Gas leaves a vane vacuum pump through three holes, each of which needs a non-return valve worked by the gas alone. Datum: the middle fixing screw, on the flat seat; x across, y toward the holes.
- Outlet holes: Ø18 at x 0, ±25, y 40.
- Fixing: M5 threads at x 0, ±25, y 0.
- A rigid stop lies on top. Its underside leaves the seat at y 5.3 on a radius of 110 and rises to 9°.
- Seat: 91 wide, y −9.5 to 53.5. An air bleed, Ø4 at (41, 40), must stay open.
- Shut, it holds 1.4 bar against vacuum. It opens three times a turn at 1,440 rpm.
- Hot oil, moist air.
- 3,000 pumps a year, one set of valves in each.

One flat piece serves all three holes: three tongues on a common foot, 73 wide and 59 long. It is laser cut from hard 301 strip with the tongues along the grain, and stands moist air without rusting.

The thickness of 0.3 suits both states. Open, a tongue rolls onto the stop and bends with 193,000 × 0.3 / (2 × 110) = 263 MPa; twice the thickness would double that. Shut, it spans the Ø18 hole with about 1.24 × 0.14 × 9² / 0.3² = 156 MPa.

Each tongue is 23 wide and ends at y 52, so it overlaps its hole by 2.5 at the sides and 3 at the tip. The outer edges at x ±36.5 leave the bleed open.

At 3 × 24 = 72 openings a second, cracks would start at rough edges. The slits therefore end in full rounds, and the edges are brushed and polished until the laser's melted skin is gone.

The model, in build123d:

```python
"""Exhaust reed."""

from math import radians, tan
from build123d import *

CLEAR = {4: 4.5, 5: 5.5, 6: 6.6, 8: 9}
OUTLET_XS = (-25, 0, 25)
REED_T = 0.3
REED_W = 23
REED_FOOT = 7
REED_ROOT = 6
REED_TIP = 52
Z = Vector(0, 0, 1)
O = Vector(0, 0, 0)
ADD, CUT = Mode.ADD, Mode.SUBTRACT
STANDING = (Align.CENTER, Align.CENTER, Align.MIN)


def facing(at, way, x=None):
    """The place whose z points along way."""
    return Plane(origin=at, x_dir=x, z_dir=way).location


def boss(places, way, d, length, draft=0, mode=ADD):
    """Round bosses; with draft, d holds at the top."""
    with Locations(*[facing(p, way) for p in places]):
        if draft:
            Cone(d / 2 + length * tan(radians(draft)), d / 2, length, align=STANDING, mode=mode)
        else:
            Cylinder(d / 2, length, align=STANDING, mode=mode)


def drill(places, way, d, depth):
    boss(places, way, d, depth, mode=CUT)


def pad(plane, at, size, r, amount, draft=0, turn=0, mode=ADD):
    """A rectangle with round corners, or a slot, raised from a plane."""
    with BuildSketch(plane) as outline:
        with Locations(at):
            if 2 * r >= size[1]:
                SlotOverall(*size, rotation=turn)
            elif r:
                RectangleRounded(*size, r, rotation=turn)
            else:
                Rectangle(*size, rotation=turn)
    raise_up(outline.sketch, plane, amount, draft, mode)


def raise_up(sketch, plane, amount, taper=0, mode=ADD):
    """Extrudes an outline from its plane, and drafts the sides."""
    way = plane.z_dir * (1 if amount > 0 else -1)
    with BuildPart(mode=Mode.PRIVATE) as raised:
        extrude(sketch, abs(amount), dir=way)
        if taper:
            draft(raised.faces().sort_by(Axis(O, way))[1:-1], Plane(plane.origin, z_dir=way), taper)
    add(raised.part, mode=mode)


# Three tongues on one foot; the origin is the middle screw
width = OUTLET_XS[-1] - OUTLET_XS[0] + REED_W
with BuildPart() as reed:
    pad(Plane.XY, (0, (REED_TIP - REED_FOOT) / 2), (width, REED_TIP + REED_FOOT), 3, REED_T)
    for a, b in zip(OUTLET_XS, OUTLET_XS[1:]):
        pad(Plane.XY, ((a + b) / 2, REED_TIP), (2 * (REED_TIP - REED_ROOT), b - a - REED_W), 1, REED_T, turn=90, mode=CUT)
    drill([(x, 0, 0) for x in OUTLET_XS], Z, CLEAR[5], REED_T)

result = reed.part
```
